Six small lamps on a circuit board tell the user of a desktop sound card about charge and wireless link. This part closes the opening above them and brings their light up, while hiding the circuit.

Take the opening's centre on the underside of the 0.8 mm steel top as datum, y rearward. The opening is 38.5 x 8 mm with round ends. The board's face is 15.6 mm below. The lamps are at x ±2.75, ±8.25 and ±13.75, y 0; keep the last 1.5 mm above the board free for them.

In front, moving key arms begin at y −6.2, with their tops 1.2 mm below the steel. Bushes of 7 mm stand at x ±26.7, y 10.3.

Fingers will press on it and wipe it. It must not fall in or show a fastener. We need 200,000 a year.

A 1.1 mm plate of smoked polycarbonate hides the circuit yet passes lamplight, and it stands up to fingers. It is injection-moulded in a polished tool, in two shots: the plate and flange smoked, the light pipes clear.

The visible plate is 38 x 7.5 mm, with 0.25 mm of play all round. It fills the steel's thickness and stands 0.3 mm proud, with its edge rounded over that height.

A flange 1.1 mm thick reaches 1.7 mm past the opening and is bonded to the steel from below. A finger's press therefore loads the adhesive, which needs that width. The flange's front edge is at y −5.7, so it ends 0.5 mm before the key arms. That matters because only 0.1 mm separates them in height.

Six light pipes, moulded with the plate, run down 14 mm and stop 1.6 mm over the board. They taper from 1.7 to 1.4 mm, which lets them leave the mould and keeps each lamp's light to its own spot.

The pipes are clear because smoked ones would take the light through 15.1 mm of tint. A smoke that halves it in the plate's 1.1 mm would halve it almost 14 times on the whole way up, to less than a ten-thousandth, and the lamps would hardly show. With clear pipes the light is halved only once, in the plate.

A clear web, 2.5 mm wide and 1.1 mm thick, joins the pipes under the plate, so that one gate between the middle two fills all six. Light from a pipe spreads by 1.8 mm at most in the web and plate, so the spots stay separate: the pipes' roots are 3.8 mm apart.

CAD program (FreeCAD, mm):

```python
"""Window."""

import FreeCAD as App
import Part
from FreeCAD import Vector

HEIGHT = 25
COVER_T = 0.8
BASE_T = 1
STANDOFF_H = 8
FOOT_H = 3
BOARD_T = 1.6
FLOOR_Z = FOOT_H + BASE_T
TOP_Z = FLOOR_Z + HEIGHT
BOARD_Z = FOOT_H + STANDOFF_H + BOARD_T
WINDOW_L = 38.5
WINDOW_W = 8
WINDOW_PROUD = 0.3
WINDOW_PLAY = 0.25
WINDOW_LIP, WINDOW_T = 1.7, 1.1  # the flange ends short of the red keys' arms
LAMP_XS, PIPE_ROOT, PIPE_FOOT, PIPE_OVER = [(k - 2.5) * WINDOW_L / 7 for k in range(6)], 1.7, 1.4, 1.6
WEB_W = 2.5  # the web joins the pipes, so that one gate fills them


def slot(length, width, z, height):
    """A round-ended bar along x, centred on the z axis, from z up."""
    r = width / 2
    x = length / 2 - r
    wire = Part.Wire([
        Part.LineSegment(Vector(-x, -r, z), Vector(x, -r, z)).toShape(),
        Part.Arc(Vector(x, -r, z), Vector(x + r, 0, z), Vector(x, r, z)).toShape(),
        Part.LineSegment(Vector(x, r, z), Vector(-x, r, z)).toShape(),
        Part.Arc(Vector(-x, r, z), Vector(-x - r, 0, z), Vector(-x, -r, z)).toShape(),
    ])
    return Part.Face(wire).extrude(Vector(0, 0, height))


window_h = COVER_T + WINDOW_PROUD
window = slot(WINDOW_L - 2 * WINDOW_PLAY, WINDOW_W - 2 * WINDOW_PLAY, 0, window_h)
top_edges = [e for e in window.Edges if e.BoundBox.ZMin > window_h - 0.01]
window = window.makeFillet(WINDOW_PROUD, top_edges)

flange = slot(WINDOW_L + 2 * WINDOW_LIP, WINDOW_W + 2 * WINDOW_LIP, -WINDOW_T, WINDOW_T).cut(
    slot(WINDOW_L - 3 * WINDOW_T, WINDOW_W - 3 * WINDOW_T, -WINDOW_T, WINDOW_T)
)

# second shot, in clear polycarbonate: the web and the pipes
web = slot(LAMP_XS[-1] - LAMP_XS[0] + WEB_W, WEB_W, -WINDOW_T, WINDOW_T)

# light pipes, down to the lamps on the board
pipe_h = TOP_Z - COVER_T - BOARD_Z - PIPE_OVER
pipes = [Part.makeCone(PIPE_FOOT / 2, PIPE_ROOT / 2, pipe_h, Vector(x, 0, -pipe_h)) for x in LAMP_XS]

result = window.multiFuse([flange, web] + pipes).removeSplitter()
Part.show(result)
```
